Four springs of a motor brake are eased by unscrewing a ring behind them, and each needs a plunger that passes on its 130 N while keeping its end off the turning ring. The plunger slides in a Ø10.5 hole that runs 28 mm from the magnet's pole face to the ring's front face. The spring, Ø10 outside and wound from 1.8 mm wire, is 21.3 mm long as fitted and starts 0.3 mm ahead of the pole face; the ring can back off by 4.5 mm, and the plunger must follow without leaving its hole. With 4,000 motors a year, 16,000 are needed.

If the spring bore on the ring directly, the ring would drag its cut end round at every adjustment. The plunger turns this into sliding between two flat steel faces.

Its body is 7 mm long, which is what the spring leaves of the hole: 28 + 0.3 − 21.3. When the ring is backed off by 4.5 mm, 2.5 mm of the body is still in the hole, so it stays guided. At Ø10.3 it has 0.2 mm of play, so it slides freely.

A Ø6 pilot, 4 mm long, enters the spring, whose inside is 10 − 2 × 1.8 = 6.4 mm. It keeps the end coils within 0.2 mm of the plunger's middle, and its chamfer helps it in. They can still touch the wall of the hole, as the rest of the spring can: with the body's own 0.1 mm to each side they can shift by 0.3 mm, and the wall is 0.25 mm away.

The load is light: 130 N on 83 mm² is 1.6 MPa. Free-cutting steel is therefore strong enough, and the plunger is turned and parted off from bar in one go. It is then tumbled, blackened and oiled, so that it slides and doesn't rust.

CAD program (FreeCAD, mm):

```python
"""Plunger. z = 0 is the shoulder that the spring presses on, 21 mm behind the pole face with the ring right in; z runs toward the ring."""

import FreeCAD as App
import Part
from FreeCAD import Vector

PLUNGER_D, PLUNGER_L, PILOT_D, PILOT_L = 10.3, 7, 6, 4


def turned(*corners):
    """Revolves an outline of (r, z) about z."""
    points = [Vector(r, 0, z) for r, z in corners]
    face = Part.Face(Part.makePolygon(points + points[:1]))
    return face.revolve(Vector(0, 0, 0), Vector(0, 0, 1), 360)


PLUNGER_PROFILE = [(PILOT_D / 2 - 0.5, -PILOT_L), (PILOT_D / 2, 0.5 - PILOT_L), (PILOT_D / 2, 0), (PLUNGER_D / 2, 0)]

result = turned((0, -PILOT_L), *PLUNGER_PROFILE, (PLUNGER_D / 2, PLUNGER_L), (0, PLUNGER_L))
Part.show(result)
```
